Design the right and rear walls of an air duct round a hot lamp house. They lead cooling air to a fan on the left and shield an ABS cover. Other parts close the front and the upper left.

Datum: lamp axis at the bench's top; x right, y rear, z up.
- The finned house measures 74 mm in x and 50 mm in y, at an estimated 100 °C. Its fins point left and right, with a 4.2 mm gap between two of them at y = 0.
- The cover's opening ends at x = 43 and y = 34. Its rim lies up to 110 mm high.
- The front wall's inner face is at y = -31.
- The fan's tunnel opens at x = -40. Inside, it runs from y = -35.5 to 51.5 and up to z = 75.5.
- Adjusting screws with 7 mm heads at (±34, 25) are turned from above.
- The bench has M3 threads at (50, ±13).
- A thermal cut-out sits outside on the right at y = 0, z = 75, on two 2.9 x 6.5 mm tapping screws 24 mm apart, one above the other. Its flange is 1 mm thick.
- 1,000 a year.

Two walls at a right angle come from one sheet with one bend, so the corner has no joint to leak. I use 1.5 mm aluminium 5052, laser cut, bent and anodised black.

The right wall stands 3 mm from the fin tips and the rear wall 6 mm from the house. That keeps the air close to the hot metal and still leaves the adjusting screws free. Both walls rise to 111 mm, past the cover's rim, with 1.5 mm of air between them and the plastic.

The tunnel is wider than the duct at the rear. A lip, bent outward from the rear wall, covers that step. It reaches y = 52.5, just past the tunnel's inner face, and stands 0.2 mm from its mouth. It is 74 mm tall, so it stays below the tunnel's roof.

A foot bends outward from the right wall, where its two screws can be reached from above. Two 2.3 mm holes take the cut-out's tapping screws directly. The screws stand 4 mm into the duct, so their tips enter the gap between two fins by 1 mm, with about 0.6 mm free on either side.

The model, in OpenSCAD:

```openscad
// Lamp duct. The right and rear walls round the lamp house, which rise through the cover and shield it. The origin lies on the right wall's inner face, 40 mm right of the lamp's axis, at the bench's top; x points to the front, y up and z to the fan.

$fn = 96;
eps = 0.01;

GRILLE = [153, 177];
BENCH_Z = 145;
DUCT_W = 80;
DUCT_L = 62;
DUCT_H = 111;
DUCT_T = 1.5;
TUNNEL = 84;
DUCT_FEET = [for (y = [-13, 13]) [DUCT_W / 2 + 10, y]];
DUCT_LIP = [DUCT_W / 2 - 2 * DUCT_T - 0.2, GRILLE[1] + TUNNEL / 2 - BENCH_Z];  // the lip beside the fan's tunnel: how far left of the lamp's axis its bend starts, and its height
CUTOUT_Z = 75;
CUTOUT_SCREWS = [[0, -12], [0, 12]];

t = DUCT_T;
depth = DUCT_W / 2 + DUCT_LIP[0] - DUCT_T;

// A sheet w x l, its top face at z = 0.
module slab(w, l, t, at = [0, 0])
    translate([at[0] - w / 2, at[1] - l / 2, -t])
        cube([w, l, t]);

// Holes of d through a sheet whose top face is at z = 0.
module hole(d, t, at)
    for (p = at)
        translate([p[0], p[1], -t - eps])
            cylinder(d = d, h = t + 2 * eps);

// A bend of radius t up from the edge of a sheet that lies under z = 0; children lie on the inner plane of the wall after it.
module fold(x, y, turn, width, t)
    translate([x, y, t])
        rotate(turn) {
            rotate([90, 0, 90])
                linear_extrude(width, center = true)
                    polygon([
                        [-eps, -2 * t],
                        for (a = [-90 : 3.75 : 0]) 2 * t * [cos(a), sin(a)],
                        [2 * t, eps],
                        [t, eps],
                        for (a = [0 : -3.75 : -90]) t * [cos(a), sin(a)],
                        [-eps, -t]
                    ]);
            translate([0, t, 0])
                rotate([90, 0, 0])
                    children();
        }

// A bend and a plain wall, height from the sheet's top face.
module flange(x, y, turn, width, t, height)
    fold(x, y, turn, width, t)
        slab(width, height - t, t, [0, (height - t) / 2]);

// The other face of a sheet, for a bend the other way.
module reverse(t)
    translate([0, 0, -t])
        rotate([0, 180, 0])
            children();

difference() {
    union() {
        slab(DUCT_L, DUCT_H - 2 * t, t, [t, DUCT_H / 2 + t]);
        reverse(t)
            flange(0, 2 * t, 180, 38, t, 13);
        fold(t - DUCT_L / 2, DUCT_H / 2 + t, 90, DUCT_H - 2 * t, t) {
            slab(DUCT_H, depth, t, [-t, depth / 2]);
            reverse(t)
                flange((DUCT_H - DUCT_LIP[1]) / 2 + t, depth, 0, DUCT_LIP[1], t, 20);
        }
    }
    hole(2.3, t, [for (p = CUTOUT_SCREWS) p + [0, CUTOUT_Z]]);
    rotate([90, 0, 0])
        hole(3.4, t, [for (p = DUCT_FEET) [p[1], DUCT_W / 2 - p[0]]]);
}
```
